- Half of a small coupling between a motor's shaft and its encoder. Two of the same piece face each other, a quarter turn apart, with a plastic disc between them.
- Stub: 6.95 mm with a flat 2.5 mm from the axis, 4.3 mm long. Behind it the hub bears on a shoulder, or on a small bearing's inner ring, 10.4 mm across; it mustn't touch the outer ring.
- Disc: 26 mm across, 5.8 mm thick. Its radial slots start at radius 5.5 mm. In each pair one is 4.41 and the other 2.91 mm wide, with sprung flanks and mouths 0.8 mm wider at each side. The two wide slots are neighbours, and a notch in the rim midway between them shows how the disc goes on.
- From shoulder to shoulder: 16.5 mm.
- Once the disc is on the first hub, the second must go in one way only, blind, from up to 7 degrees off.
- Torque is only bearing drag and the encoder's own inertia, together under 0.05 N m. No backlash.
- 40,000 a year.

Two unequal dogs give the single way together: 4.5 mm wide on one side, 3 mm on the other, so the wide one can't enter the narrow slot. Each is 0.09 mm wider than its slot, and the disc's sprung flanks take up all play.

For blind assembly the dogs' tips are pointed by 1 mm a side. With the slots' 0.8 mm that catches 1.8 mm, or 8 degrees at the rim. A small pointer on the boss goes in line with the disc's notch: the disc also fits the first hub a quarter turn off, and the second hub would then sit half a turn out.

The outline is a 14 mm boss with two 7 mm arms and no undercut, which suits pressing and sintering in steel; a flatted core rod forms the bore. Only the dogs' flanks and points are milled. A collar 0.5 mm high, 10.4 mm across at its face, keeps the hub off the bearing's outer ring. At 4.5 mm each, two hubs and the disc leave 1.7 mm of end play.

The part in CadQuery (millimetres):

```python
"""Coupling hub. It slides on its stub, where the flat drives it and retaining compound holds it; the dogs' flanks and points are milled."""

from math import cos, radians, sin, tan
import cadquery as cq

LEAD_IN = 0.5
GLUE = 0.05
STUB_D = 7
STUB_FLAT = 2.5
COUPLING_D = 26
COUPLING_BOSS_D = 14
COUPLING_ARM = 7
COUPLING_HUB_LEN = 4.5
DOGS = {0: 4.5, 180: 3}  # angle: width
DOG_FROM, DOG_HIGH, DOG_POINT = 10.5, 6.7, 1
DOG_LEAD = 30
MARK_ANGLE, MARK = 45, 2  # both hubs' pointers go in line with the disc's notch
INNER_SHOULDER_D = 10.4


def polar(r, angle):
    return r * cos(radians(angle)), r * sin(radians(angle))


def slope(length, angle):
    return length * tan(radians(angle))


def taper(d, start, end, angle):
    """A drafted round from z = start, where it is d across, narrowing toward z = end."""
    return (
        cq.Workplane("XZ")
        .polyline([(0, start), (d / 2, start), (d / 2 - slope(abs(end - start), angle), end), (0, end)])
        .close()
        .revolve(360, (0, 0), (0, 1))
    )


def stub():
    flat = cq.Workplane("XY").box(STUB_D, STUB_D, COUPLING_HUB_LEN, centered=(False, True, False))
    return (
        cq.Workplane("XY")
        .circle(STUB_D / 2)
        .extrude(COUPLING_HUB_LEN)
        .cut(flat.translate((STUB_FLAT + GLUE / 2, 0, 0)))
    )


def dog(angle, wide):
    """A dog with its point, running out past the hub's rim."""
    tip, point = COUPLING_HUB_LEN + DOG_HIGH, slope(DOG_POINT, 90 - DOG_LEAD)
    return (
        cq.Workplane("YZ", origin=(DOG_FROM, 0, 0))
        .polyline([
            (-wide / 2, COUPLING_HUB_LEN),
            (wide / 2, COUPLING_HUB_LEN),
            (wide / 2, tip - point),
            (wide / 2 - DOG_POINT, tip),
            (DOG_POINT - wide / 2, tip),
            (-wide / 2, tip - point),
        ])
        .close()
        .extrude(COUPLING_D / 2)
        .rotate((0, 0, 0), (0, 0, 1), angle)
    )


def coupling_hub():
    """z = 0 is the face of the collar that bears on a shoulder or a bearing's inner ring."""
    base = cq.Workplane("XY", origin=(0, 0, LEAD_IN))
    length = COUPLING_HUB_LEN - LEAD_IN

    # two arms with their dogs, turned to the coupling's diameter
    hub = base.rect(COUPLING_D, COUPLING_ARM).extrude(length)
    for angle, wide in DOGS.items():
        hub = hub.union(dog(angle, wide))
    hub = hub.intersect(cq.Workplane("XY").circle(COUPLING_D / 2).extrude(COUPLING_HUB_LEN + DOG_HIGH))

    # boss, pointer and collar
    hub = (
        hub.union(base.circle(COUPLING_BOSS_D / 2).extrude(length))
        .union(base.center(*polar(COUPLING_BOSS_D / 2, MARK_ANGLE)).circle(MARK / 2).extrude(length))
        .union(taper(INNER_SHOULDER_D + 0.2, LEAD_IN, 0, 11))
    )
    return hub.cut(stub())


result = coupling_hub()
```
